We need the shaft that turns a ceramic valve disc from a tap handle. Millimetres from the tap's landing face, plus toward the inlet.

- Handle: 9 mm hub, 40 V serrations of 90°, root 8.35, gripping 9 from the shaft tip at −30.3; M4 screw entering 7.
- Housing: 9 bore from −12.6 to 1.4; shoulder at 2.4 carrying a 9x12x0.5 thrust washer in a 12.2 bore. A pocket, 14.8 across, at 4.4 to 8.1 lets a 5 wide bar swing 90° between stops.
- Disc: back face at 8.6, slot 11x2.5, 1.7 deep, along the bar.
- Two O-rings, 7x1.2, inside the 9 bore.
- Clip: 1 mm wire, sprung to 7.2, bearing on the housing at −12.6. End play 0.1 to 0.3.

Entry is from the inlet. Hand load: 6 N m, with 120 N sideways at −25. Hot drinking water; 500,000 a year.

Entry from the inlet means the splined end must pass the 9 mm bore, so the shank is 8.94 mm. I turn it from brass bar, CW617N as listed, with CW724R for drinking water. The serrations are rolled in the same chucking, and an 8 mm neck gives the roll its run-out.

A 12 mm collar takes outward thrust on the washer. Beyond it, a milled bar 5 mm wide and 14.6 mm across meets the stops. The blade after that, 10 × 2.4 × 1.5 mm, fits the disc slot loosely and never carries stop torque.

The ring grooves have a 7.1 mm floor, leaving 0.95 mm for 1.2 mm cord: 21% squeeze. This is also the weakest section in twist, 16 × 6000 / (π × 7.1³) = 85 MPa. The M4 hole stops well short of it.

The clip groove is 1.1 mm wide and starts 0.15 mm above the housing, giving 0.25 mm of end play.

CAD program (CadQuery, mm):

```python
"""Spindle."""

from math import radians, tan
import cadquery as cq

TOP_Z = -12.6
GUIDE_D = 9  # reamed
SHOULDER_Z = 2.4
RECESS_W = 1.5
WASHER_D = 12
WASHER_T = 0.5
TIP_Z, TIP_CHAMFER = -30.3, 0.8
SHANK_D = GUIDE_D - 0.06
SPLINES, SPLINE_ROOT_D, SPLINE_ANGLE = 40, 8.35, 90  # 9 mm V serration for the handle, rolled
NECK_D, NECK_Z, NECK_R = 8, -19.6, 1
SCREW_D = 4
SCREW_CORE = 3.3
SCREW_DEPTH, CORE_DEPTH, CENTRE_D = 8, 11, 4.6
CLIP_GROOVE_W = 1.1
CLIP_GROOVE_D, CLIP_GAP = 7.2, 0.15  # its floor, and the gap over the housing's end
RING_GROOVE_D, RING_GROOVE_W, RING_ZS = 7.1, 1.85, (-6, -1)
COLLAR_D, COLLAR_T = WASHER_D, RECESS_W
WING_D, WING_W, WING_T, WING_RELIEF = 14.6, 5, 4.2, 0.2
BLADE_L, BLADE_W, BLADE_H = 10, 2.4, 1.5
CLIP_Z = TOP_Z - CLIP_GAP - CLIP_GROOVE_W
COLLAR_Z = SHOULDER_Z + WASHER_T
WING_Z = COLLAR_Z + COLLAR_T
DRIVE_Z = WING_Z + WING_T


def half_section(points):
    """A polygon of (diameter, station) corners, to be revolved."""
    return cq.Workplane("XZ").polyline([(d / 2, z) for d, z in points]).close()


def spindle_outside():
    """(diameter, station) from the tip to the end of the drive head."""
    return [
        (SHANK_D - 2 * TIP_CHAMFER, TIP_Z), (SHANK_D, TIP_Z + TIP_CHAMFER),
        (SHANK_D, COLLAR_Z), (COLLAR_D, COLLAR_Z), (COLLAR_D, WING_Z + WING_RELIEF),
        (WING_D, WING_Z + WING_RELIEF), (WING_D, DRIVE_Z + BLADE_H)]


def groove(floor_d, z, width):
    """A ring that cuts a square groove in the shank, from z upwards."""
    return (
        cq.Workplane("XY", origin=(0, 0, z))
        .circle(SHANK_D).circle(floor_d / 2).extrude(width)
    )


spindle = half_section(
    [(0, TIP_Z)] + spindle_outside() + [(0, DRIVE_Z + BLADE_H)]
).revolve(360, (0, 0, 0), (0, 1, 0))

neck = (
    cq.Workplane("XZ")
    .moveTo(NECK_D / 2 + NECK_R, NECK_Z)
    .circle(NECK_R)
    .revolve(360, (0, 0, 0), (0, 1, 0))
)
spindle = spindle.cut(neck).cut(groove(CLIP_GROOVE_D, CLIP_Z, CLIP_GROOVE_W))
for z in RING_ZS:
    spindle = spindle.cut(groove(RING_GROOVE_D, z - RING_GROOVE_W / 2, RING_GROOVE_W))

# Splines
depth = (GUIDE_D - SPLINE_ROOT_D) / 2
half = depth * tan(radians(SPLINE_ANGLE / 2))
serration = (
    cq.Workplane("XY")
    .polyline([(0, 0), (depth, -half), (depth, half)]).close()
    .extrude(NECK_Z - TIP_Z)
    .val()
)
spindle = spindle.cut(
    cq.Workplane("XY", origin=(0, 0, TIP_Z))
    .polarArray(SPLINE_ROOT_D / 2, 0, 360, SPLINES)
    .eachpoint(lambda loc: serration.moved(loc), True)
)

# Tapped hole for the handle screw
spindle = (
    spindle
    .faces("<Z").workplane(origin=(0, 0, TIP_Z))
    .cskHole(SCREW_CORE, CENTRE_D, 60, CORE_DEPTH)
    .faces("<Z").workplane(origin=(0, 0, TIP_Z))
    .hole(SCREW_D, SCREW_DEPTH)
)

# Wings, then the blade
for z, length, width in ((WING_Z, 2 * WING_D, WING_W), (DRIVE_Z, BLADE_L, BLADE_W)):
    plane = cq.Workplane("XY", origin=(0, 0, z))
    keep = plane.rect(length, width).extrude(WING_T + BLADE_H)
    waste = (
        cq.Workplane("XY", origin=(0, 0, z))
        .circle(WING_D).extrude(WING_T + BLADE_H)
        .cut(keep)
    )
    spindle = spindle.cut(waste)

result = spindle
```
